We need the fixed half of a vertical hand-set slide that carries a 2 kg optical head, with an overhanging moment of 2 N m. It lies on an upright plate. From a datum on that plate's face, x runs right, y up, z forward.

- Plate threads, M6: (42, -25), (42, 25), (-39.5, -12.5), (-39.5, 37.5).
- Two size 9 rails, 95 mm long, centred at x = -27 and x = 11, y = 0, undersides at z = 6.5. Each has five M3 screws at 20 mm pitch.
- The moving table's back is at z = 9. Its slot needs a 4 mm stop pin at (28, 10), reaching z = 12.
- M4 cap screws with 7 mm heads must pass from behind at x = -44 and 28, y = -30 and 20.

The rails must be parallel. Forty a year, for indoor use.

Parallel rails come most simply from one plate with both seats cut in the same set-up. The base is milled from 6061-T6, 100 x 96 x 8 mm. That covers the 95 mm rails and all four plate screws, and leaves 1 mm to the moving table.

Each rail lies in a groove 9.1 mm wide and 1.5 mm deep. The groove brings the 9 mm rail's underside to z = 6.5. Its 0.1 mm of play would let the two rails stand up to 0.2 mm out of parallel over their length, so each rail is pushed against the left wall of its groove while its screws are tightened. The remaining 6.5 mm is threaded through for the rail screws.

With the table only 1 mm in front of the base, all M6 holes are countersunk. Four 8 mm holes let the 7 mm heads through from behind. The stop pin is pressed into a reamed hole, flush with the back; at 12 mm long it enters the table by 3 mm.

The part in CadQuery (millimetres):

```python
"""Slide base."""

import cadquery as cq

CLEAR = {2: 2.4, 2.5: 2.9, 3: 3.4, 4: 4.5, 6: 6.6}  # ISO 273, medium
SUNK_HEAD = 2.24  # ISO 10642: head diameter over thread diameter
TIGHT = -0.02
LEAD_IN = 0.3
SIZE_9 = dict(wide=9, high=6.5, pitch=20, hole=3.5, head=6, sink=3.5, top=10, gap=2, block=20, long=28.9, steel=18.9, thread=3, deep=3,
              holes=[(x, y) for x in (-5, 5) for y in (-7.5, 7.5)])  # MGN9C
SLIDE_W, SLIDE_L, SLIDE_T, SLIDE_R, SLIDE_EDGE, RAIL_SEAT, SLIDE_RAIL_L = 100, 96, 8, 3, 1, 1.5, 95
SLIDE_SCREWS = [(42, -25), (42, 25), (-39.5, -12.5), (-39.5, 37.5)]
TABLE_AT = (-8, -5)
TABLE_GAUGE = 19
TABLE_SCREWS = [(x, y) for x in (-36, 36) for y in (-25, 25)]
ACCESS_D = 8
FOCUS_RANGE = (0, 30)  # the moving table's travel, upward from its lowest position
STOP_PIN = 4
STOP_X = 36


def countersink(points, d):
    return points.cskHole(CLEAR[d], SUNK_HEAD * d, 90)


def fit(points, d):
    """A seat with its lead-in."""
    return points.cskHole(d, d + 2 * LEAD_IN, 90)


def rail_holes(size, length):
    count = int((length - 10) // size["pitch"]) + 1
    return [(k - (count - 1) / 2) * size["pitch"] for k in range(count)]


SIDES = (-1, 1)
SLIDE_RAILS = [TABLE_AT[0] + side * TABLE_GAUGE for side in SIDES]
SLIDE_ACCESS = [(TABLE_AT[0] + x, TABLE_AT[1] + y) for x, y in TABLE_SCREWS]
STOP_AT = (TABLE_AT[0] + STOP_X, TABLE_AT[1] + sum(FOCUS_RANGE) / 2)

base = (
    cq.Workplane("XY")
    .box(SLIDE_W, SLIDE_L, SLIDE_T, centered=(True, True, False))
    .edges("|Z").fillet(SLIDE_R)
    .faces(">Z").edges().chamfer(SLIDE_EDGE)
    .faces(">Z").workplane(origin=(0, 0, SLIDE_T))
    .pushPoints([(x, 0) for x in SLIDE_RAILS])
    .rect(SIZE_9["wide"] + 0.1, SLIDE_L)
    .cutBlind(-RAIL_SEAT)
    .pushPoints([(x, y) for x in SLIDE_RAILS for y in rail_holes(SIZE_9, SLIDE_RAIL_L)])
    .hole(3)
)
base = countersink(base.pushPoints(SLIDE_SCREWS), 6)
base = base.pushPoints(SLIDE_ACCESS).hole(ACCESS_D)
base = fit(base.pushPoints([STOP_AT]), STOP_PIN + TIGHT)  # the pin is pressed flush with the back

result = base
```
